- Carries the ends of two meal trays, one behind the other, in a washable rack.
- It spans two uprights of 20 mm square steel tube whose facing sides are 640 mm apart. Datum: the line between the uprights' centres.
- At both ends, save on the top level, a plastic clip sits round it, reaching 36 mm from the upright. There it must be straight, with its axis on the datum line and 7 mm below the trays' underside.
- Between the clips it must support the trays from below. Their edge runs parallel to the datum line, 17 mm inboard of it.
- Load: 25 N spread along it.
- Hot washing, food contact.
- 1,800 a year.

The ends and the middle want different places: on the uprights' line for the clips, and further in and higher for the trays. A cranked rod does both in one piece.

I use 6 mm bright 304 bar. Near each end it cranks at 45 degrees with a 10 mm bend radius and a throw of 30.3 mm. All bends lie in one plane; turning the rod a little when it is welded makes that throw 30 mm inward and 4 mm up. Its top is then level with the trays' underside, and its axis lies 13 mm inside their edge.

The first bend begins 40 mm from the upright, clear of the clip.

Taken as freely supported, 25 x 640 / 8 = 2,000 N·mm on 21.2 mm³ gives 94 MPa. The welded ends lower that and the sag.

CAD program (build123d, mm):

```python
"""Side rod. Its ends carry the clips, and its middle is a rail under the trays.
Drawn flat, with its ends' axis on y; it is turned 7.6 degrees about that axis when it is welded, which brings the rail's top up to the trays' underside."""

from math import hypot, radians, tan
from build123d import *

HOOP_Y = 330
HOOP_TUBE = 20
ROD_DROP = 7
SIDE_ROD_D = 6
RAIL_IN, RAIL_CRANK, RAIL_START, RAIL_R = 30, 45, 276, 10  # the side rods are cranked in under the trays' edges
SIDE_ROD_L = 2 * HOOP_Y - HOOP_TUBE
RAIL_RISE = ROD_DROP - SIDE_ROD_D / 2
RAIL_THROW = hypot(RAIL_IN, RAIL_RISE)
RAIL_END = RAIL_START - RAIL_THROW / tan(radians(RAIL_CRANK))

half = [(0, SIDE_ROD_L / 2), (0, RAIL_START), (-RAIL_THROW, RAIL_END)]
with BuildPart() as p:
    with BuildLine() as way:
        FilletPolyline(*half, *[(x, -y) for x, y in half[::-1]], radius=RAIL_R)
    with BuildSketch(Plane.XZ.offset(-SIDE_ROD_L / 2)):
        Circle(SIDE_ROD_D / 2)
    sweep(path=way.line)

result = p.part
```
